- Holds the outer ring of the forearm's crossed-roller bearing in its housing.
- Datum: the bearing's rear face, on the forearm axis.
- Bearing: 90×115×13. Its rings part at 103 mm diameter, and the inner one turns.
- The bearing stands 0.15 mm proud of the housing face round it, which has twelve M4 threads on a 124 circle.
- It goes in through a 135 mm bore.
- A turning spacer, 100 mm across, passes through the middle. A gear turns 39 mm behind the datum.
- Tilting moment from forearm and load: about 150 N m steady, 300 N m in hard moves.
- Runs in grease.
- 4,000 a year.

The ring has to press on the outer race only and leave everything that turns free. A 106 mm bore clears the race joint by 1.5 mm and the spacer by 3 mm, and still covers 4.5 mm of the outer ring. The 133 mm outside drops through the 135 mm bore.

Because the bearing stands 0.15 mm proud, the ring lands on it before it can touch the housing, so the screws' force goes into the bearing. At 300 N m the most loaded screw sees 4×300/(12×0.124) ≈ 0.8 kN, which is modest for an M4.

It is a flat ring, so it is laser cut from 5 mm S235 and its 4.5 mm holes are drilled in a jig. Turning it from solid bar would waste the whole middle.

CAD program (build123d, mm):

```python
"""J4 retainer."""

import math
from typing import NamedTuple
from build123d import *

UP = (0, 0, 1)
LEFT = (0, 1, 0)
FRONT = (1, 0, 0)


def at(point, axis=UP, toward=None):
    """A place whose z lies along the axis."""
    return Location(Plane(point, x_dir=toward or (LEFT if axis[0] else FRONT), z_dir=axis))


class Bolts(NamedTuple):
    """A bolt circle."""
    size: int
    count: int
    circle: float
    start: float = 0

    def on(self, point, axis=UP):
        return [at(point, axis) * Rot(0, 0, self.start + 360 * k / self.count) * Pos(self.circle / 2, 0, 0) for k in range(self.count)]


class Holes(NamedTuple):
    """Like holes; the z of each place points out of the metal. kind: drill, jig drill (a 118 degree point), tap, ream, or jig ream (down to the drill's point). sink: a counterbore's diameter and depth."""
    kind: str
    d: float
    depth: float
    places: list
    sink: tuple = None


EDGE = 0.5
PITCH = {3: 0.5, 4: 0.7, 5: 0.8, 6: 1, 8: 1.25, 10: 1.5, 12: 1.75, 16: 2}
CLEARANCE = {3: 3.4, 4: 4.5, 5: 5.5, 6: 6.6, 8: 9, 10: 11, 12: 13.5, 16: 18}  # ISO 273, medium; only M16 departs from it, with 18 for 17.5


def ring(bore, outside, z0, z1):
    return [(bore / 2, z0), (outside / 2, z0), (outside / 2, z1), (bore / 2, z1)]


def passing(bolts, point, axis, depth, sink=None):
    return Holes("drill", CLEARANCE[bolts.size], depth, bolts.on(point, axis), sink)


J4_SHOULDER_D = 106
RETAINER_D = 133
RETAINER_T = 5
RETAINER_BOLTS = Bolts(4, 12, 124)
RETAINER_HOLES = {"screws": passing(RETAINER_BOLTS, (0, 0, RETAINER_T), UP, RETAINER_T)}


def half_section(profile, edge=EDGE):
    """A turned piece's section from (radius, height), anticlockwise. A third number rounds that corner, 0 keeps it sharp; other outer corners are chamfered."""
    with BuildSketch(mode=Mode.PRIVATE) as sketch:
        Polygon(*[p[:2] for p in profile], align=None)
        for before, corner, after in zip(profile[-1:] + profile, profile, profile[1:] + profile[:1]):
            come, go = Vector(corner[:2]) - Vector(before[:2]), Vector(after[:2]) - Vector(corner[:2])
            vertex = sketch.vertices().sort_by_distance((*corner[:2], 0))[0]
            if len(corner) > 2:
                if corner[2]:
                    fillet(vertex, corner[2])
            elif edge and corner[0] and come.cross(go).Z > 0:
                chamfer(vertex, min(edge, come.length / 3, go.length / 3))
    return sketch.face()


def spun(profile, edge=0):
    return Solid.revolve(Plane.XZ * half_section(profile, edge), 360, Axis.Z)


def drilled(holes):
    """The drill that goes first: its diameter and full-diameter depth."""
    if holes.kind == "tap":
        return round(holes.d - PITCH[holes.d] + 0.01, 1), holes.depth + 2 * PITCH[holes.d]
    return (holes.d - (0.2 if holes.d < 13 else 0.5), holes.depth + 1) if holes.kind == "ream" else (holes.d, holes.depth)


def drill(table):
    cutters = []
    for holes in table.values():
        d, depth = drilled(holes)
        steps = [*([holes.sink] if holes.sink else []), *([(holes.d, holes.depth)] if d < holes.d else []), (d, depth)]
        wall = [p for (size, end), (_, start) in zip(steps, [(0, 0), *steps]) for p in ((size / 2, -start), (size / 2, -end))]
        tip = d / 2 / math.tan(math.radians(118 if holes.kind == "jig drill" else 140) / 2)
        cutter = spun([(0, 0), *wall, (0, -depth - tip)][::-1])
        cutters += [place * cutter for place in holes.places]
    if cutters:
        add(cutters, mode=Mode.SUBTRACT, clean=False)


def retainer_blank():
    return spun(ring(J4_SHOULDER_D, RETAINER_D, 0, RETAINER_T))


with BuildPart() as piece:
    add(retainer_blank())
    drill(RETAINER_HOLES)

result = piece.part
```
